This part anchors the AUV's yaw actuator to the gimbal ring, so that actuator and ring pitch together by ±15°. We build 12 a year.

From the gimbal centre, x forward, z up: the ring's front face is at x = 12, and M4 screws come through it at (y, z) = (−52, −25.5) and (−47.5, −33). The actuator's far eye is at x = 268, y = −51.5. It turns on a vertical shoulder screw with an M6 thread that seats at z = 2.5. The actuator's axis is at z = 8, its body has a radius of 21 from about x = 131 to 258, and it pushes or pulls along x with up to 780 N.

While pitching, stay inside the tail shell's rim (radius 73.7 at x = 8) and a foam bore that widens from radius 86.5 at x = 90 to 120 at x = 279.5. The part is insulated from the hull in sea water, so give it a seat for a 14 mm zinc anode with an M4 screw.

The pull runs along the arm but well above it, so this is a bending job. I mill it from 15 mm flat bar in 6061, in one plane, and anodise it.

The body of the arm passes under the actuator: its top at z = −15 leaves 2 mm to the can. At the far end an ear rises to z = 2.5 for the shoulder screw. Just ahead of the heel the underside steps up 3 mm, because there the arm swings past the shell's rim.

The tightest section is the ear's root, about 7.3 mm deep inside its 3.5 mm fillet. With 780 N acting 25.6 mm above it, 780 × 25.6 / (15 × 7.3² / 6) gives 150 MPa, and about 155 with the direct pull, against a yield near 275. Along the arm it stays well below that.

The heel is tapped for the ring's two M4 screws, and a tapped hole at x = 150 takes the anode. That hole and a 14 mm circle round its mouth on the inner side (y = −44) are masked for anodising, because the film would insulate the zinc from the arm.

The part in FreeCAD (millimetres):

```python
"""Support arm."""

import math
import FreeCAD as App
import Part
from FreeCAD import Vector

X, Y, Z = Vector(1, 0, 0), Vector(0, 1, 0), Vector(0, 0, 1)
ARM_ANODE = (150, -22.5)
GIMBAL_X = (-14, 12)
BUSH_L = 9
BUSH_FLANGE = 1
PIVOT_M = 6
PIVOT_THREAD = 11
YAW_PIN = (44, -47)
YAW_Z = 8
ARM_Y, ARM_T, ARM_SCREWS = -51.5, 15, ((-52, -25.5), (-47.5, -33))
EAR_GAP = BUSH_L / 2 + BUSH_FLANGE
ACTUATOR_L = 224
METRIC = {3: (0.5, 3.4, 5.5, 2.5), 4: (0.7, 4.5, 7, 3), 5: (0.8, 5.5, 8.5, 4), 6: (1, 6.6, 10, 5), 8: (1.25, 9, 13, 6), 10: (1.5, 11, 16, 8)}


def leg(radius, side):
    return math.sqrt(radius ** 2 - side ** 2)


YAW_ANCHOR = (YAW_PIN[0] + leg(ACTUATOR_L, ARM_Y - YAW_PIN[1]), ARM_Y)
ARM_OUTLINE = [(GIMBAL_X[1], -40), (20, -37, 10), (70, -37, 40), (130, -31, 40), (YAW_ANCHOR[0] - 14, -27, 20), (YAW_ANCHOR[0] + 7, -14, 6), (YAW_ANCHOR[0] + 7, YAW_Z - EAR_GAP, -1), (YAW_ANCHOR[0] - 6, YAW_Z - EAR_GAP, -1), (YAW_ANCHOR[0] - 6, -15, 3.5), (90, -15, 40), (60, -21, 20), (GIMBAL_X[1], -21)]  # relieved ahead of its heel, where it swings past the tail shell's rim


def outline(points, y):
    """The face inside a list of corners (x, z, size), at y: size > 0 is a fillet, size < 0 a chamfer."""
    spots = [Vector(p[0], y, p[1]) for p in points]
    corners = []  # start, end and edge of each corner
    for k, p in enumerate(points):
        spot = spots[k]
        size = p[2] if len(p) == 3 else 0
        if not size:
            corners.append((spot, spot, None))
            continue
        back = (spots[k - 1] - spot).normalize()
        ahead = (spots[(k + 1) % len(spots)] - spot).normalize()
        half = back.getAngle(ahead) / 2
        setback = size / math.tan(half) if size > 0 else -size
        start, end = spot + back * setback, spot + ahead * setback
        if size > 0:
            middle = spot + (back + ahead).normalize() * (size / math.sin(half) - size)
            edge = Part.Arc(start, middle, end).toShape()
        else:
            edge = Part.LineSegment(start, end).toShape()
        corners.append((start, end, edge))
    edges = []
    for k, (start, end, edge) in enumerate(corners):
        if edge:
            edges.append(edge)
        edges.append(Part.LineSegment(end, corners[(k + 1) % len(corners)][0]).toShape())
    return Part.Face(Part.Wire(edges))


def tapped(at, along, m, depth):
    """What the drill and tap take away, from 1 mm above the face."""
    at = Vector(*at)
    pitch = METRIC[m][0]
    d = round(m - pitch + 0.01, 1)
    drill_depth = depth + 3 * pitch
    thread = Part.makeCylinder(m / 2, depth + 1, at - along, along)
    drill = Part.makeCylinder(d / 2, drill_depth, at, along)
    tip = Part.makeCone(d / 2, 0, 0.3 * d, at + along * drill_depth, along)
    return thread.fuse([drill, tip]).removeSplitter()


ARM_ANODE_HOLE = tapped((ARM_ANODE[0], ARM_Y + ARM_T / 2, ARM_ANODE[1]), -Y, 4, ARM_T)
ARM_HOLES = [ARM_ANODE_HOLE] + [tapped((GIMBAL_X[1], *p), X, 4, 11) for p in ARM_SCREWS] + [tapped((*YAW_ANCHOR, YAW_Z - EAR_GAP), -Z, PIVOT_M, PIVOT_THREAD + 1.5)]

arm = outline(ARM_OUTLINE, ARM_Y - ARM_T / 2).extrude(Y * ARM_T)
for hole in ARM_HOLES:
    arm = arm.cut(hole)

result = arm.removeSplitter()
Part.show(result)
```
